Children open this door by hand, without tools, each time they charge a small toy aircraft. Measure from the belly's outer face, under the middle of the hinge axis, with y forward and z up into the body. The opening is 21.2 mm wide and ends at y = 49.7, where a ledge, 2.6 mm up, lies over a fingertip recess 10 mm wide. Two hinge slots, 2 mm wide, lie in the side walls on the axis at z = 1.8 and reach out to x = ±11.4. A cage in the body holds the cell; its two front legs, at y = 44 to 44.7 and from x = ±5.6 out to the opening's sides, end at z = 2.7 and stop the door as it shuts. The cell, 18 x 32 mm, has its middle at y = 26.5 and its underside at z = 3; a 3 mm foam pad on the door should be squeezed by about a third against it. The cell warms in use. Opened, the door should fold back onto the tail tip at y = −14.5, z = 8, past a switch lever (tip at y = −7.5, z = 4.3, travel 2 mm in x). Volume: 100,000 a year.

Hinge and latch are both moulded on, so one ABS piece does the whole job; ABS is stiff enough for the plate and springy enough for the snaps. The plate is 1.05 mm thick, which leaves the pad 1.95 mm.

Each trunnion sits on an arm 8 mm long, freed by a 1.1 mm slit. To snap in, the arm bends 0.6 mm, a strain of 1.5 x 1.05 x 0.6 / 8² = 1.5 %, and it does so only at assembly or when the door is forced past its stop.

The latch works at every charge, so it is a hairpin 12 mm high with 1.1 mm legs, which spreads the bending. Its barb catches 0.7 mm over the ledge, and a nib in the recess frees it. Slots under the cell let heat out, and another slot clears the switch lever when the door lies back. Ribs stiffen both long edges.

The model, in CadQuery:

```python
"""Battery door, in the aircraft's coordinates: the brief's datum, on the belly under the hinge axis, is at y = -24.5, z = 4."""

import cadquery as cq

WALL = 0.7  # of the shells, in PP: ABS needs 0.9, which would add 6 g to the aircraft
PLAY = 0.1  # a side, between moulded pieces that nest
BELLY = 4
CELL_Y = 2
CELL_ROOM = (19.2, 33)
LEAD_IN = (1, 2.3)
PAD_SQUEEZED = 1.95
DOOR_T = 1.05
CELL_Z = BELLY + DOOR_T + PAD_SQUEEZED
BAY_W = CELL_ROOM[0] + 2 * LEAD_IN[0]
BAY_FRONT = 25.2
MOUTH_Z = CELL_Z - 0.3
DOOR_GAP, DOOR_RIB, DOOR_SLOT, DOOR_SLOTS = 0.2, 1.4, (7, 1.8), (24.6, 3.5)  # the slots cool the cell: size, and steps along and across
HINGE_Y, KNUCKLE = -24.5, 3.6
HINGE_Z = BELLY + KNUCKLE / 2
TRUNNION, HINGE_ARM = (1.8, 0.8), (8, 1.1)  # diameter and length; length of the arm that it springs on, and the slit beside this
LEVER_SLOT = (5.6, 3)
LEVER_SLOT_Y = HINGE_Y + 8.1
LATCH_W = 8
LATCH_H = 12
LATCH_T = 1.1
LATCH_BARB = 0.7
NOOK = (10, 1.9)  # width and depth of the recess for a fingertip, in which the latch's nib is sunk
DOOR_HALF = BAY_W / 2 - DOOR_GAP
DOOR_TONGUE = DOOR_HALF - DOOR_T - HINGE_ARM[1]  # half the width of the plate between the arms
LATCH_FACE = BAY_FRONT - DOOR_GAP
LATCH_ROOT = LATCH_FACE - 2 * LATCH_T - 2
LATCH_TOP = BELLY + LATCH_H
LATCH_CATCH = BELLY + NOOK[1] + WALL + PLAY

arm, stop, barb = HINGE_ARM[0], CELL_Y + CELL_ROOM[1] / 2, BAY_FRONT + LATCH_BARB

plate = (
    cq.Workplane("XY", origin=(0, HINGE_Y + arm, BELLY))
    .box(2 * DOOR_HALF, LATCH_FACE - HINGE_Y - arm, DOOR_T, centered=(True, False, False))
    .edges("|Z and >Y")
    .fillet(0.6)
)
tongue = cq.Workplane("XY", origin=(0, HINGE_Y, BELLY)).box(2 * DOOR_TONGUE, arm, DOOR_T, centered=(True, False, False))
nook = cq.Workplane("XY", origin=(0, LATCH_ROOT + LATCH_T, BELLY)).box(NOOK[0], 10, DOOR_T, centered=(True, False, False))
slots = (
    cq.Workplane("XY", origin=(0, CELL_Y, BELLY))
    .rarray(DOOR_SLOTS[1], DOOR_SLOTS[0], 5, 2)
    .slot2D(*DOOR_SLOT, 90)
    .rarray(4 * DOOR_SLOTS[1], DOOR_SLOTS[0] / 3, 2, 2)
    .slot2D(*DOOR_SLOT, 90)
    .extrude(DOOR_T)
)
lever_slot = (
    cq.Workplane("XY", origin=(0, LEVER_SLOT_Y, BELLY))
    .rect(*LEVER_SLOT)
    .extrude(DOOR_T)
    .edges("|Z")
    .fillet(0.8)
)
plate = plate.union(tongue).cut(nook).cut(slots).cut(lever_slot)

# the rear edge curls up round the axis
rear = HINGE_Y - KNUCKLE / 2
lip = (
    cq.Workplane("YZ", origin=(-DOOR_TONGUE, 0, 0))
    .polyline([
        (rear, BELLY), (HINGE_Y, BELLY), (HINGE_Y, BELLY + DOOR_T), (rear + DOOR_T, BELLY + DOOR_T),
        (rear + DOOR_T, HINGE_Z + 0.6), (rear, HINGE_Z + 0.6),
    ])
    .close()
    .extrude(2 * DOOR_TONGUE)
)
for corner, radius in (
    ((0, rear, BELLY), KNUCKLE / 2 - PLAY),
    ((0, rear + DOOR_T, BELLY + DOOR_T), KNUCKLE / 2 - PLAY - DOOR_T),
):
    lip = lip.edges("|X").edges(cq.selectors.NearestToPointSelector(corner)).fillet(radius)

# a rib along each edge, which shuts on the cage's front leg
rib = (
    cq.Workplane("YZ", origin=(DOOR_HALF - DOOR_RIB, 0, 0))
    .polyline([
        (HINGE_Y + arm, BELLY), (stop + 2.5, BELLY), (stop + 2, MOUTH_Z), (stop + 0.5, MOUTH_Z),
        (stop - 1, BELLY + 1.5), (CELL_Y - 6, MOUTH_Z - PLAY), (HINGE_Y + arm, MOUTH_Z - PLAY),
    ])
    .close()
    .extrude(DOOR_RIB)
)

# the hinge's arms
hinge_arm = (
    cq.Workplane("YZ", origin=(DOOR_HALF - DOOR_T, 0, 0))
    .moveTo(HINGE_Y, BELLY)
    .lineTo(HINGE_Y + arm, BELLY)
    .lineTo(HINGE_Y + arm, MOUTH_Z - PLAY)
    .lineTo(HINGE_Y + arm - 1.5, BELLY + KNUCKLE)
    .lineTo(HINGE_Y, BELLY + KNUCKLE)
    .threePointArc((HINGE_Y - KNUCKLE / 2, HINGE_Z), (HINGE_Y, BELLY))
    .close()
    .extrude(DOOR_T)
)

# trunnions, bevelled on top so that they snap in
trunnion = cq.Workplane("YZ", origin=(DOOR_HALF, HINGE_Y, HINGE_Z)).circle(TRUNNION[0] / 2).extrude(TRUNNION[1])
bevel = (
    cq.Workplane("XZ", origin=(DOOR_HALF, HINGE_Y + TRUNNION[0], HINGE_Z))
    .polyline([(TRUNNION[1], 0), (TRUNNION[1], TRUNNION[0] / 2), (DOOR_GAP, TRUNNION[0] / 2)])
    .close()
    .extrude(2 * TRUNNION[0])
)
side = rib.union(hinge_arm).union(trunnion.cut(bevel))

# a hairpin spring with a barb, which a fingertip at the nib frees; the nib ends flush with the belly
latch = (
    cq.Workplane("YZ", origin=(-LATCH_W / 2, 0, 0))
    .polyline([
        (LATCH_ROOT, BELLY), (LATCH_ROOT + LATCH_T, BELLY), (LATCH_ROOT + LATCH_T + 0.15, LATCH_TOP - LATCH_T),
        (LATCH_FACE - LATCH_T - 0.7, LATCH_TOP - LATCH_T), (LATCH_FACE - LATCH_T, BELLY), (LATCH_FACE, BELLY),
        (LATCH_FACE, LATCH_CATCH), (barb, LATCH_CATCH), (barb, LATCH_CATCH + 0.4),
        (LATCH_FACE - 0.4, LATCH_CATCH + 3), (LATCH_FACE - 0.8, LATCH_TOP), (LATCH_ROOT + 0.2, LATCH_TOP),
    ])
    .close()
    .extrude(LATCH_W)
    .edges("|X and >Z")
    .fillet(1.5)
    .edges("|X")
    .filter(lambda e: abs(e.Center().z - LATCH_TOP + LATCH_T) < 1e-4)
    .fillet(0.45)
)

result = plate.union(lip).union(side).union(side.mirror("YZ")).union(latch)
```
